A crawler's camera rides on a parallelogram that swings from 8 to 60 degrees, and this piece, one on each side, keeps the camera level. It turns on two 8 mm journals 330 mm apart, in acetal bushes 10 mm outside with bodies 6.5 mm long; another link moves 1.5 mm inboard of it, and at the bottom of the swing a rubber buffer meets its lower edge 196 mm from the deck's pivot, 10 mm below the line of the pivots. Allow 300 N along the link with shocks and 300 N from the buffer, in sewage and grit, for 300 pieces a year.

The buffer's push is the hard case. Between its pivots the link bends with 300 × 196 × 134/330 = 24 N m. A strip 20 mm deep and 6 mm thick has 400 mm³, so it sees 60 MPa, against some 200 MPa yield for 304. As a strut it would buckle sideways only at about 6 kN.

It is flat, so I cut it by laser from 6 mm sheet and ream the two 10 mm bores for the bushes. The 6 mm thickness lets the bush's body stand 0.5 mm proud, so that a retaining washer cannot clamp the link.

The lower edge lies 10 mm below the pivots, where the buffer expects it. The ends narrow to 17 mm, which leaves 3.5 mm round each bush. Near the deck's pivot the front edge has a deeper heel. Edges are broken by 0.3 mm for the hands.

CAD program (OpenSCAD, mm):

```openscad
// Lower link.

$fn = 96;

EDGE_BREAK = 0.3;  // on edges that a hand meets
LINK_L = 330;
LINK_T = 6;
LOWER_W = 20;
BUSH_D = 10;
eps = 0.01;

half = LOWER_W / 2;
end = 8.5;
edge = [
    [-end, end], [-end, -end], [8, -end], [8, -half - 8], [30, -half - 8], [48, -half],
    [LINK_L - 60, -half], [LINK_L + end, -end], [LINK_L + end, end], [LINK_L - 60, half], [60, half]
];

function unit(v) = v / norm(v);
function left(v) = [-v.y, v.x];

// The counterclockwise outline through these corners, each rounded to the radius, then moved inwards by inset.
function outline(points, radius, inset = 0) = [
    for (i = [0 : len(points) - 1])
        let (
            n = len(points),
            p = points[i],
            u = unit(p - points[(i + n - 1) % n]),
            v = unit(points[(i + 1) % n] - p),
            turn = atan2(cross(u, v), u * v),
            r = sign(turn) * radius,  // negative in an inner corner
            centre = p + r * (left(u) + left(v)) / (1 + u * v),
            start = atan2(u.y, u.x),
            steps = ceil($fn * abs(turn) / 360)
        )
        for (k = [0 : steps])
            let (a = start + turn * k / steps)
            centre + (r - inset) * [sin(a), -cos(a)]
];

// A plate centred on z = 0, with both rims chamfered.
module plate(points, radius, thick, bevel) {
    full = outline(points, radius);
    small = outline(points, radius, bevel);
    n = len(full);
    z = thick / 2;
    polyhedron(
        points = [
            for (p = small) [p.x, p.y, -z],
            for (p = full) [p.x, p.y, -z + bevel],
            for (p = full) [p.x, p.y, z - bevel],
            for (p = small) [p.x, p.y, z]
        ],
        faces = [
            [for (i = [0 : n - 1]) i],
            [for (i = [n - 1 : -1 : 0]) 3 * n + i],
            for (ring = [0 : 2], i = [0 : n - 1])
                let (a = ring * n + i, b = ring * n + (i + 1) % n)
                each [[a, a + n, b + n], [a, b + n, b]]
        ],
        convexity = 4
    );
}

// Holes down the -z of each place.
module drill(places, d, deep) {
    for (p = places)
        translate([p.x, p.y, p.z - deep - eps])
            cylinder(d = d, h = deep + 2 * eps);
}

difference() {
    plate(edge, 4.5, LINK_T, EDGE_BREAK);
    drill([for (x = [0, LINK_L]) [x, 0, LINK_T / 2]], BUSH_D, LINK_T);
}
```
